- Half of the free-running front wheel of a robotic mower; two such pieces make one wheel.
- Datum: the wheel's centre. The lawn is 38 mm below it.
- Axle: a plain steel rod of 7.94 mm, along x. Its supporting leg has its inner face at x 23.
- A collar on one side and a washer on the other, up to 16 mm across, keep the wheel in place at x ±11.2. A lock nut, 15 mm over its corners, stands outside the washer.
- Load: 40 N rolling at 0.37 m/s, and all 80 N of the mower when it tips onto its nose.
- The wheel swivels on the spot and shouldn't cut the turf.
- Mud, water and sand; no lubrication by the owner.
- 40,000 a year.

A wide tread spares the lawn, so each half is 18 mm wide and the wheel 36 mm, still 5 mm clear of the leg. Moulded solid, that would sink and cool slowly. I make the wheel hollow instead, with 2.5 mm walls, and split it at mid-width so that each half draws simply from an injection mould.

Both halves come from one cavity. Round the joint, tongues and rebates alternate by quarters: tongues from 3 to 87° and 183 to 267°, rebates from 90 to 180° and 270 to 360°. Turned face to face, each tongue finds a rebate of the other half, and they centre the pair for welding with 0.05 mm of play all round. A single tongue and rebate, each round half the circle, wouldn't do: the rebates are open to the inside and both tongues would stop the same sideways shift, so one half could slip 1.9 mm the other way, and then the rod would no longer pass the bore.

The hub is only 11 mm deep, so the collar stands wholly, and the nut partly, in a dished side. The bore runs directly on the rod. For draft it widens from 8.18 mm at the joint to 8.38 mm at its outer ends, so the rod bears near the joint first: even on 2 mm of length, 80 N is 5 MPa, light work for PA6, which yields at some 40 MPa when moist. Worn in over all 22 mm, it is 0.46 MPa. The play of 0.24 to 0.44 mm lets grit pass. Large radii at the tread's shoulders let the wheel swivel without digging in.

The model, in build123d:

```python
"""Caster half, about z: the origin is the wheel's centre, and z points outward along the axle, which is the brief's x."""

import math
from build123d import *

CASTER_R = 38
CASTER_HALF, CASTER_HUB_HALF, CASTER_WALL = 18, 11, 2.5
STEM_ROD_D = 7.938


def bends(corners, grow):
    """Corners (x, y, radius), anticlockwise and moved outward by grow, each as its point, its radius and the ways in and out."""
    if sum(a[0] * b[1] - a[1] * b[0] for a, b in zip(corners, corners[1:] + corners[:1])) < 0:
        corners = corners[::-1]
    for before, here, after in zip(corners[-1:] + corners[:-1], corners, corners[1:] + corners[:1]):
        point = Vector(here[:2])
        come, go = (point - Vector(before[:2])).normalized(), (Vector(after[:2]) - point).normalized()
        out = Vector(come.Y + go.Y, -come.X - go.X) / (1 + come.dot(go))
        yield point + out * grow, here[2] and max(here[2] + grow * math.copysign(1, come.cross(go).Z), 0.3), come, go


def outline(corners, grow=0):
    """A closed wire through corners (x, y, radius), moved outward by grow."""
    turns = []
    for point, radius, come, go in bends(corners, grow):
        run = radius * math.tan(abs(math.atan2(come.cross(go).Z, come.dot(go))) / 2)
        turns.append((point - come * run, come, point + go * run))
    edges = []
    for (start, way, end), following in zip(turns, turns[1:] + turns[:1]):
        if (end - start).length > 1e-6:
            edges.append(Edge.make_tangent_arc(start, way, end))
        edges.append(Edge.make_line(end, following[0]))
    return Wire(edges)


r, half, wall, bore = CASTER_R, CASTER_HALF, CASTER_WALL, STEM_ROD_D / 2 + 0.12
with BuildPart() as wheel:
    with BuildSketch(Plane.XZ):
        add(Face(outline([(bore, 0, 0), (bore + 2.8, 0, 0), (bore + 3, CASTER_HUB_HALF - wall, 0), (13, CASTER_HUB_HALF - wall, 4), (23, half - wall, 4),
                          (r - wall - 1.5, half - wall, 9.5), (r - wall, 0, 0), (r, 0, 0), (r - 1.7, half, 12), (22, half, 6),
                          (12, CASTER_HUB_HALF, 2), (bore + 0.1, CASTER_HUB_HALF, 0)])))
    revolve(axis=Axis.Z)
    # Tongues and rebates alternate by quarters, so that with those of the like half they stop a shift in any direction
    for z, start, span, mode in ((-1.2, 3, 84, Mode.ADD), (-1.2, 183, 84, Mode.ADD), (1.3, 90, 90, Mode.SUBTRACT), (1.3, 270, 90, Mode.SUBTRACT)):
        inner, outer = (r - wall, r - wall + 1) if mode == Mode.ADD else (r - wall - 1, r - wall + 1.05)
        with BuildSketch(Plane.XZ.rotated((0, 0, start))):
            Polygon((inner, 0), (outer, 0), (outer - 0.05, z), (inner + 0.05, z), align=None)
        revolve(axis=Axis.Z, revolution_arc=span, mode=mode)

result = wheel.part
```
